Students watch the plasma in an etching chamber through a round window at the front, and this part carries the window on the chamber's wall, with a clear view of at least 90 mm. The wall is a 304L cylinder, 330 mm outside and 5 mm thick, with a radial opening of 108.1 mm; the rear face of the glass, 105 mm across and 8 mm thick, stands 192 mm from the chamber's axis on an O-ring of 95 x 2.6 mm, and a retaining ring threaded M108 x 1.5 reaches 14 mm behind that face. Twenty a year are needed, for high vacuum inside, fluorine and oxygen plasma, and about 760 N of atmosphere on the glass.

The port has to bring a flat sealing face out from a curved wall. I turn it from 304L hollow bar, which wastes little metal on a part that is mostly hole and welds to the 304L chamber.

It is a plain tube, 108 mm outside and 92 inside, which gives the view. Its length of 43 mm puts the inner end 149 mm from the chamber's axis. At the sides of the opening the wall's inner surface lies at √(160² - 54²) = 150.6 mm, so a square end passes right through the wall all round and needs no saddle cut.

The front face has a groove 1.95 mm deep that squeezes the 2.6 mm cord by 25%. Atmosphere, 0.101 × π/4 × 97.6² = 760 N, helps to hold the glass on it. The M108 x 1.5 thread runs 17 mm back, 3 more than the retaining ring covers, so the ring tightens on the glass and not on the end of the thread.

The model, in build123d:

```python
"""Window port. z = 0 is its front face, 192 mm from the chamber's axis; z points away from the chamber."""

from build123d import *

GROOVE_DEPTH, GROOVE_WIDTH = 0.75, 1.3  # of an O-ring's cord
WINDOW_TUBE = 108
WINDOW_BORE = 92
WINDOW_L = 43
WINDOW_SEAL = (95, 2.6)
ADD, CUT = Mode.ADD, Mode.SUBTRACT


def turned(profile, mode=ADD):
    """A profile of (diameter, z), revolved about z."""
    with BuildSketch(Plane.XZ) as section:
        Polygon(*[(d / 2, z) for d, z in profile], align=None)
    revolve(section.sketch, Axis.Z, mode=mode)


def seal_groove(ring, z, into):
    """A face groove for an O-ring (bore, cord), from the face at z upward (1) or downward (-1)."""
    bore, cord = ring
    outer, floor = bore + 2 * GROOVE_WIDTH * cord, z + into * GROOVE_DEPTH * cord
    turned([(bore, z), (outer, z), (outer, floor), (bore, floor)], CUT)


with BuildPart() as port:
    turned([(WINDOW_BORE, 0), (WINDOW_TUBE - 2, 0), (WINDOW_TUBE, -1), (WINDOW_TUBE, -WINDOW_L), (WINDOW_BORE, -WINDOW_L)])
    seal_groove(WINDOW_SEAL, 0, -1)

result = port.part
```
